The drive wheels of a 13 kg robotic mower need a tread that grips wet turf on a 20 degree slope.

- The axle runs 110 mm above hard ground.
- Wheel: glass-filled PP, rim 183 mm across and 49 mm wide.
- Fins on the rim, 3 mm thick, reach a radius of 101 mm. There are 18 near each edge, the two rows staggered by 10 degrees.
- A low land on the rim runs from each outer fin to the inner edge. It is 5 mm wide and 1 mm high at its outer end, 10 mm wide and 0.1 mm high at the inner edge.
- The wheel arch leaves a radius of 119 mm.
- Load per wheel: 43 N standing, 260 N in a jolt.
- Torque: 7 N m peak, which is 64 N at the ground, both ways.
- It must not creep on the rim.
- Sun, soil, −10 to 50 °C.
- 120,000 a year.

Grip on turf comes from biting in, so the tread has pointed lugs. They rise 14 mm from a 192 mm tread to the 220 mm that the axle height asks for. There are 18 at each edge, staggered, so one row bites while the other leaves the ground.

Each lug narrows from 14 mm at the tread to 2 mm at its tip and slopes toward the middle, which helps soil fall out. Facing each lug, a block 3.5 mm high runs across the tread.

A soft lug of this height would fold under 64 N. The wheel's fins stand inside the lugs and support their lower part. They also key the tyre against creep.

The tyre is TPE, injected over the wheel, because it bonds to PP in the mould and needs no glue or fitting. The band between lugs thickens from 4.5 mm at the inner edge to 5 mm at the outer, as the rim tapers to 182 mm, and a 1 mm lip laps the rim's outer end.

The model, in CadQuery:

```python
"""Tyre. z runs outward along the axle, from the rim's inner end."""

import math
import cadquery as cq


def tan(degrees):
    return math.tan(math.radians(degrees))


RIB_DRAFT = 0.6
SHUT_OFF = 3
WHEEL_R = 110
TREAD_WIDE = 50
TREAD_R = 96
RIM_R = 91.5
LUGS, LUG_ROOT, LUG_TIP, LUG_EDGE, LUG_FOOT = 18, 15, 2, 7, 21
PAD_LONG, PAD_WIDE, PAD_HIGH, PAD_IN = 12, 34, 3.5, 4


def wedge(wide, z0, narrow, z1):
    """A radial bar along x, with half widths `wide` at z0 and `narrow` at z1."""
    return (
        cq.Workplane("YZ", origin=(RIM_R - 10, 0, 0))
        .polyline([(-wide, z0), (wide, z0), (narrow, z1), (-narrow, z1)])
        .close()
        .extrude(WHEEL_R - RIM_R + 20)
    )


def rib(z0, z1, thick):
    """A radial rib with its root at z0."""
    return wedge(thick / 2, z0, thick / 2 - abs(z1 - z0) * tan(RIB_DRAFT), z1)


def plate(points, half):
    """An outline (x, z), drawn to both sides of the XZ plane."""
    return cq.Workplane("XZ").polyline(points).close().extrude(half, both=True)


def turned(body, count, start=0):
    """A polar pattern about z."""
    return cq.Workplane(
        obj=cq.Compound.makeCompound(
            [body.val().rotate(cq.Vector(0, 0, 0), cq.Vector(0, 0, 1), start + 360 * k / count) for k in range(count)]
        )
    )


LUG_CORE_R, LAND_WIDE, LAND_END = 101, 5, 46


def land_wedge():
    """A land of the wheel widens toward the inner edge, so that the halves of the wheel's mould shut on leaning sides."""
    narrow, wide = LAND_WIDE / 2, LAND_WIDE / 2 + LAND_END * tan(SHUT_OFF)
    return wedge(wide, 0, narrow, LAND_END)


def lug_cores():
    """A fin of the wheel stands in each lug and keys the tread; the outer ones end a low land."""
    root, tip = RIM_R - 1.5, LUG_CORE_R
    land = plate([(root, 0), (RIM_R + 0.1, 0), (RIM_R + 0.6, LAND_END), (root, LAND_END)], 8).intersect(land_wedge())
    outer = plate([(root, 33), (tip - 0.2, 38), (tip, LAND_END), (root, LAND_END)], 2).intersect(rib(LAND_END, 30, 3))
    inner = plate([(root, 0), (tip, 0), (tip - 0.2, 12), (root, 17)], 2).intersect(rib(0, 20, 3))
    return turned(land.union(outer), LUGS), turned(inner, LUGS, 180 / LUGS)


def lug(edge, way):
    """A pointed lug that stands at one edge of the tread and slopes toward its middle."""
    def ring(wide, long):
        return [
            (-wide / 2, edge),
            (wide / 2, edge),
            (wide / 2 * 0.9, edge + way * long),
            (-wide / 2 * 0.9, edge + way * long),
        ]

    return (
        cq.Workplane("YZ", origin=(TREAD_R - 1, 0, 0))
        .polyline(ring(LUG_ROOT, LUG_FOOT))
        .close()
        .workplane(offset=WHEEL_R - TREAD_R + 1)
        .polyline(ring(LUG_TIP, LUG_EDGE))
        .close()
        .loft(ruled=True)
    )


def pad(edge, way):
    """A low block that faces a lug; it runs across the tread into that lug."""
    return (
        cq.Workplane("YZ", origin=(TREAD_R - 1, 0, edge + way * (PAD_IN + PAD_WIDE / 2)))
        .placeSketch(cq.Sketch().rect(PAD_LONG, PAD_WIDE).vertices().fillet(2.5))
        .extrude(PAD_HIGH + 1, taper=14)
    )


outer_cores, inner_cores = lug_cores()

tyre = (
    cq.Workplane("XZ")
    .polyline([
        (RIM_R, 0),
        (TREAD_R, 0),
        (TREAD_R, TREAD_WIDE),
        (RIM_R - 2.5, TREAD_WIDE),
        (RIM_R - 2.5, TREAD_WIDE - 1),
        (RIM_R - 0.5, TREAD_WIDE - 1),
    ])
    .close()
    .revolve(360, (0, 0, 0), (0, 1, 0))
    .union(turned(lug(TREAD_WIDE, -1).union(pad(0, 1)), LUGS))
    .union(turned(lug(0, 1).union(pad(TREAD_WIDE, -1)), LUGS, 180 / LUGS))
    .cut(outer_cores)
    .cut(inner_cores)
)

result = tyre
```
